A rigid stub joins the flange of a high-vacuum hose to its thin folded bellows, and leaves room for clamp claws around it. Measure from the flange's socket shoulder, where the stub begins.

- Flange, in 304L: socket 110.3 mm across and 2.5 mm deep, corner radius 0.4 mm, bore 100 mm.
- Bellows, in 304L: a straight cuff 100.3 mm outside, 0.15 mm thick and 4 mm long, its edge at 26.5 mm. Once in place it can be widened by up to 0.8 mm across.
- The first fold's flank stands at 32.45 mm and comes up to 0.5 mm nearer in use.
- Claws work around the stub from 2.5 to 24.5 mm; nothing there may be wider than the socket.
- Clear bore 100 mm, the widened cuff included.
- Pull 1,000 N; bake-out at 200 °C. Both joints are gas-tight, with no pocket open to the vacuum.
- Quantity: 2,000 a year.

Tube of 110 mm, ordered to a close tolerance, fits the socket as supplied, so I leave its outside unturned and bore it to 100 mm. It is 304L, to weld to both neighbours. Socket and bore set the wall; the pull puts less than 1 MPa in it.

The cuff must lie outside the bore line, so the far end has a seat 4.5 mm long. Its mouth is 100.5 mm across, which lets the cuff slide in with 0.2 mm of play. Inward it widens by 3° a side to 100.9 mm. A cuff rolled out against this undercut cannot slip back, and its edge lies tight for a weld from inside. The mouth has a 0.5 mm radius to spare the thin ply.

At 31 mm long, the stub stays 1.45 mm from the first flank at rest and at least 0.95 mm in use. A 0.5 mm chamfer clears the socket's corner; the other outer edge has one of 1.5 mm.

CAD program (CadQuery, mm):

```python
"""Neck. Socket end on z = 0, cuff seat upward."""

from math import cos, radians, sin, tan
import cadquery as cq

LENGTH = 250  # face to face
BORE = 100
SOCKET_FLOOR = 7.5  # from the seal face
FOLDS = 20
PITCH = 8.7
PLY = 0.15
CUFF_L = 4  # straight, beyond the end root's round
CUFF_EDGE = (LENGTH - FOLDS * PITCH) / 2 - CUFF_L  # the seam, from the seal face
NECK_D = 110
NECK_L = 31
NECK_CHAMFER = 1.5
LEAD_IN = 0.5  # clears the socket's corner
CUFF_PLAY = 0.2  # on the diameter: the cuff slides in freely, and is then expanded onto the seat
SEAT_D = BORE + 2 * PLY + CUFF_PLAY
SEAT_TAPER = 3  # degrees of undercut: the expanded cuff holds the neck, without tacks, for welding
SEAT_FLOOR_D = SEAT_D + 2 * CUFF_L * tan(radians(SEAT_TAPER))
MOUTH_R = 0.5  # where the ply leaves the seat
SEAT_L = SOCKET_FLOOR + NECK_L - CUFF_EDGE

seat_floor = NECK_L - SEAT_L
neck = (
    cq.Workplane("XZ")
    .moveTo(SEAT_D / 2, NECK_L - MOUTH_R)
    .threePointArc(
        (SEAT_D / 2 + MOUTH_R * (1 - cos(radians(45))), NECK_L - MOUTH_R * (1 - sin(radians(45)))),
        (SEAT_D / 2 + MOUTH_R, NECK_L),
    )
    .lineTo(NECK_D / 2 - NECK_CHAMFER, NECK_L)
    .lineTo(NECK_D / 2, NECK_L - NECK_CHAMFER)
    .lineTo(NECK_D / 2, LEAD_IN)
    .lineTo(NECK_D / 2 - LEAD_IN, 0)
    .lineTo(BORE / 2, 0)
    .lineTo(BORE / 2, seat_floor)
    .lineTo(SEAT_FLOOR_D / 2, seat_floor)
    .close()
    .revolve(360, (0, 0, 0), (0, 1, 0))
)

result = neck
```
